We need spacers that hold a thin cover board off each narrow side of a battery block and leave a way for the wires.

Take the pack's mid-plane as y = 0, and measure outward from the holders' side face. Two plastic holders grip the cell ends; each offers a side face from y = 25.75 to 32.75, and the same mirrored. Metal solder tabs cross these faces and stand up to 0.6 mm proud. Between the holders run the wires. The thickest is 3.7 mm over its insulation, and its outer side stands 3.0 mm beyond the holders' side face. The cover board is 211.5 mm high and must not squeeze it.

The spacers must stay put while the board is fitted. Each pack takes four, so 120,000 a year.

The tabs make the seat uneven, so the spacer should give way locally. Self-adhesive EVA foam does: it closes over a 0.6 mm tab and still holds the board level.

Each piece is a strip 7 mm wide, the same as the holder's side face, and 211.5 mm long like the board. Two strips on a side leave a channel 51.5 mm wide for the wires. A full sheet of foam would have to be cut out round every wire and joint.

The thickness is 4 mm, because the thickest wire reaches 3 mm out. Foam of 3 mm would have nothing to spare, and foam gives: the steady pull of the tape and shrink film round the pack could put the board's pressure on the wire. At 4 mm the foam can close by 1 mm, a quarter of its thickness, before the board touches the wire. This makes the pack 2 mm wider, 91.6 mm in all, and the designers of its other boards and films are asked to allow for that.

The foam is a firm grade that takes at least 0.2 N/mm² to close by a quarter. The pull is greatest under the tape, which is 20 mm wide and is wound by hand with 15 N at most: 2 × 15 N on 2 × 7 × 20 = 280 mm² of foam makes 0.11 N/mm². The film is 0.2 mm thick and shrinks with about 2 N/mm², which adds 2 × 0.2 × 2 / 14 = 0.06 N/mm². Together that is 0.17 N/mm², so the wrap leaves the wire free. Cold film and tape hardly stretch, so they go slack once the foam creeps by about 0.1 mm.

A push on the side, even a light one, can still reach the wire, and there the brief is missed. Between the strips the 0.5 mm board bends, however firm the foam: near its ends, where a wire crosses the channel, less than 2 N bends it by 1 mm. No strip at the edges can cure that. A 2 mm board is 4³ = 64 times as stiff and would take about 100 N to bend as far, but the foam under it gives too. A push at the board's end bears on the foam as if on the last 17 mm of both strips, 2 × 7 × 17 = 238 mm², so 0.2 × 238 = 48 N closes it by 1 mm. Board and foam together give 1/100 + 1/48 = 0.031 mm per newton, and about 30 N reaches the wire, or less where the wrap has already closed the foam a little. A hard push is more than that, so the 2 mm board eases the miss and does not cure it. It is also no longer thin and makes the pack another 3 mm wider. The lead engineer must choose between that board, under which a hard push still squeezes the wire, and the 0.5 mm board, under which a light one does.

All four strips are the same, cut by one steel-rule die, with 1 mm corner radii.

CAD program (build123d, mm):

```python
"""Side foam. x runs along the pack's y, with 0 in the strip's middle, 29.25 from the mid-plane; y runs up the pack.
The holders' side face is z = 0, and z points outward."""

from build123d import *

ROWS, COLUMNS, PITCH = 10, 4, 20.2
CELL_L = 65
POCKET_D = 18.6
POCKET_DEPTH = 7
HOLDER_WALL = 1.2
LIP = 1.5
HOLDER_W = (COLUMNS - 1) * PITCH + POCKET_D + 2 * HOLDER_WALL
HOLDER_H = (ROWS - 1) * PITCH + POCKET_D + 2 * HOLDER_WALL
PAPER, PAD, SIDE_FOAM, LAMINATE, TAPE, INNER_FILM, OUTER_FILM = 0.25, 1, 4, 0.5, 0.15, 0.15, 0.2
CORNER_R = 1
EDGE_R = 2.5
BAY_H = 11
W = HOLDER_W + 2 * (SIDE_FOAM + LAMINATE + TAPE + INNER_FILM + OUTER_FILM)
D = CELL_L + 2 * (PAPER + LIP + PAPER + PAD + LAMINATE + TAPE + INNER_FILM + OUTER_FILM)
H = PAD + HOLDER_H + BAY_H + 2 * (LAMINATE + INNER_FILM + OUTER_FILM)
FLAT_W, FLAT_D, FLAT_H = (size - 2 * EDGE_R for size in (W, D, H))
length = POCKET_DEPTH
width = FLAT_H
thickness = SIDE_FOAM  # 1 mm more than the thickest wire stands out; firm EVA, 0.2 N/mm2 or more at a quarter closed

with BuildPart() as part:
    with BuildSketch():
        RectangleRounded(length, width, CORNER_R)
    extrude(amount=thickness)

result = part.part
```
